This part joins a rotating crank pin to a fixed pin, and so swings the head of a table tennis ball launcher from side to side.
- Seen from above, with the swing axis as datum: the crank's axis is 47 mm away. The fixed pin is 30 mm away, and at mid-sweep it lies 50° round from the crank's axis.
- The crank pin circles at 8 mm radius, 10 turns a minute.
- The sweep must be equal to both sides within half a degree.
- Both pins are acetal, 6 mm across. The fixed pin leaves 3 mm of height between its shoulder and a 9 mm washer above; the crank pin has a shoulder above only.
- The crank pin has a coned end and enters from above, without a clear view.
- Push and pull: 27 N at most. Greased, indoors.
- 20,000 a year.

The length follows from the equal sweep. At mid-sweep the fixed pin is √(47² + 30² − 2 × 47 × 30 × cos 50°) = 36 mm from the crank's axis, so the eyes are 36 mm apart. The dead centres then fall at 28 and 44 mm, 15.5° and 15.4° from the middle.

PA6 runs on the acetal pins as an unlike plastic, and a flat bar fills easily from a gate at one eye. All of it lies in one mould half.

PA6 grows by about 0.7% as it takes up moisture from indoor air, here 0.25 mm between the eyes. A link moulded to 36 mm dry would then swing the head 15.0° to one side and 15.9° to the other, which misses the half degree. A mould cut for 35.75 mm dry would only move the miss to the new link, which would swing 16.0° and 14.9° until it has taken up its moisture, and that takes months. So the link must be moulded in PBT instead, to 36 mm: it too is unlike acetal, and grows by less than 0.1%, under 0.04 mm between the eyes.

The bar is 9.5 mm wide and 2.6 mm thick, which leaves 0.4 mm of free height at the fixed pin. The eyes are 11.6 mm across with 6.26 mm holes. Beside a hole, 27 N acts on (11.6 − 6.26) × 2.6 = 14 mm², only 2 MPa, so bearing room sets the size and not strength. A 0.4 mm chamfer on top of each hole helps the coned pin in.

CAD program (CadQuery, mm):

```python
"""Link. The origin is the middle of the fixed pin's eye, not the swing axis; z = 0 is the underside, and the crank pin's eye lies along +x."""

import cadquery as cq

LINK_L = 36
PIN_D = 6
LINK_ROOM = 3
LINK_W = 9.5

eyes = [(0, 0), (LINK_L, 0)]
hole_d = PIN_D + 2 * 0.13

link = (
    cq.Workplane("XY")
    .moveTo(LINK_L / 2, 0)
    .slot2D(LINK_L + LINK_W, LINK_W)
    .extrude(LINK_ROOM - 0.4)
    .pushPoints(eyes)
    .circle(5.8)
    .extrude(LINK_ROOM - 0.4)
    .faces(">Z")
    .workplane(origin=(0, 0, 0))
    .pushPoints(eyes)
    .cskHole(hole_d, hole_d + 2 * 0.4, 90)
)

result = link
```
